Please draw the thumb piece for the single stick of a toy remote. It is pushed on the lever of a bought stick unit, gives the thumb a hold and closes the round opening in the remote's face as far as it can.

All heights are from the stick's pivot. The lever is 4 mm across, with two flats 3 mm apart from 7 to 12 mm, where it ends. It tilts 25° in every direction. The unit's frame is 13 mm square up to 4.7 mm; two potentiometers beside it reach 9.7 mm out, 9.4 mm wide, from the board at -6.5 mm up to rounded tops at 4.6 mm. The opening is 25.4 mm across, its edge lying between 3.9 and 5.3 mm, and the face around it is at 6.7. The remote's top shell goes on after this piece, and a child pulling at the stick must not get it off. Two slides at most in the mould. Volume: 100,000 a year.

Since the stick tilts about one point, the closing part is a dome about that point. An outer radius of 13 mm passes the opening's edge with 0.3 mm to spare at any tilt. The inside, at 11.9 mm, clears the potentiometers' corners, which lie at most 11.5 mm from the pivot where the tilted skirt passes them.

The dome's skirt is 25.9 mm across, wider than an opening of 25.4 mm by only 0.26 mm a side, and its flank there stands just 4 to 12° off the direction of pull. A dome 1.1 mm thick can spring in that far, so that opening doesn't surely keep the cap in, and a child may pull it off. At full tilt, one side of the skirt also rises past its edge and leaves a gap of about 1.8 mm.

So I ask the top shell's designer for a narrower and higher opening, with the face running level up to it: 23 mm across at the face, 6.7 mm above the pivot, widening to 24.6 mm at the wall's underside, at 5.1 mm. The dome passes this one too with 0.3 mm to spare, and the shell overlaps the skirt by about 1.5 mm a side. While the lever holds the cap straight, the skirt would have to shrink by 2.9 / 25.9 = 11% all round to come out, and ABS yields at 2 to 3%. At full tilt the skirt's edge rises to 6.4 mm, which is still below the face, and the thumb pad stays 3 mm above the face. The cap is safe only with this opening.

A neck of 6.8 mm carries a 17.6 mm thumb pad, its top 16.6 mm above the pivot, slightly crowned with a raised rim against slipping. The socket starts at 7.5 mm and grips the flatted lever on four small lands, crushed by 0.03 mm. Above the lever the neck is cored, to avoid a sink mark.

Pad and dome both overhang the neck, so the ABS moulding needs two slides there.

The part in build123d (millimetres):

```python
"""Stick cap. Dome, neck and thumb pad, about the stick's pivot."""

import math
from build123d import *

CAP_CRUSH = 0.03  # how far the lever crushes each land in the socket
LEVER_D = 4
LEVER_FLATS = 3
LEVER_L = 12
LEVER_SEAT = 7.5
DOME_R, THUMB_D, THUMB_TOP_Z = 13, 17.6, 16.6
THUMB_RIM_Z = THUMB_TOP_Z - 1.3


def post(x, y, z0, z1, d, draft=0.0):
    """A round post of diameter d at z0 that narrows by its draft toward z1."""
    plane, length = Plane((x, y, z0), z_dir=(0, 0, z1 - z0)), abs(z1 - z0)
    return Solid.make_cone(d / 2, d / 2 - length * math.tan(math.radians(draft)), length, plane) if draft else Solid.make_cylinder(d / 2, length, plane)


def lever_socket():
    """For the lever's flatted end: play all round but for a land on each of its four faces."""
    with BuildPart() as bore:
        with BuildSketch(Plane.XY.offset(LEVER_SEAT)):
            Circle(LEVER_D / 2 + 0.04)
            Rectangle(2 * LEVER_D, LEVER_FLATS + 0.08, mode=Mode.INTERSECT)
            for size, turn in ((LEVER_D, 0), (LEVER_FLATS, 90)):
                with PolarLocations(size / 2 - CAP_CRUSH + 0.5, 2, turn):
                    Rectangle(1, 0.4, mode=Mode.SUBTRACT)
        extrude(amount=LEVER_L - LEVER_SEAT)
        add(post(0, 0, LEVER_SEAT - 0.1, LEVER_SEAT + 0.9, LEVER_D + 0.7, 45))
    return bore.part


inside, neck, skirt, socket_z, top = DOME_R - 1.1, LEVER_D / 2 + 1.4, 1, LEVER_SEAT, THUMB_TOP_Z
on_dome = lambda radius, r: (r, math.sqrt(radius**2 - r**2))
with BuildPart() as cap:
    with BuildSketch(Plane.XZ):
        with BuildLine():
            RadiusArc(on_dome(DOME_R, neck), on_dome(DOME_R, skirt)[::-1], DOME_R)
            Line(on_dome(DOME_R, skirt)[::-1], on_dome(inside, skirt)[::-1])
            RadiusArc(on_dome(inside, neck - 0.3), on_dome(inside, skirt)[::-1], inside)
            Polyline(on_dome(inside, neck - 0.3), (neck - 0.4, socket_z), (0, socket_z), (0, top))
            RadiusArc((0, top), (THUMB_D / 2 - 2, top - 0.5), 46)
            Line((THUMB_D / 2 - 2, top - 0.5), (THUMB_D / 2 - 1.1, top - 0.2))
            RadiusArc((THUMB_D / 2 - 1.1, top - 0.2), (THUMB_D / 2, THUMB_RIM_Z), 1.1)
            Polyline((THUMB_D / 2, THUMB_RIM_Z), (THUMB_D / 2 - 0.4, top - 1.9), (neck, top - 2.1), on_dome(DOME_R, neck))
        make_face()
    revolve(axis=Axis.Z)
    add([lever_socket(), post(0, 0, LEVER_L, top - 1.3, LEVER_FLATS - 0.3, 1)], mode=Mode.SUBTRACT)

result = cap.part
```
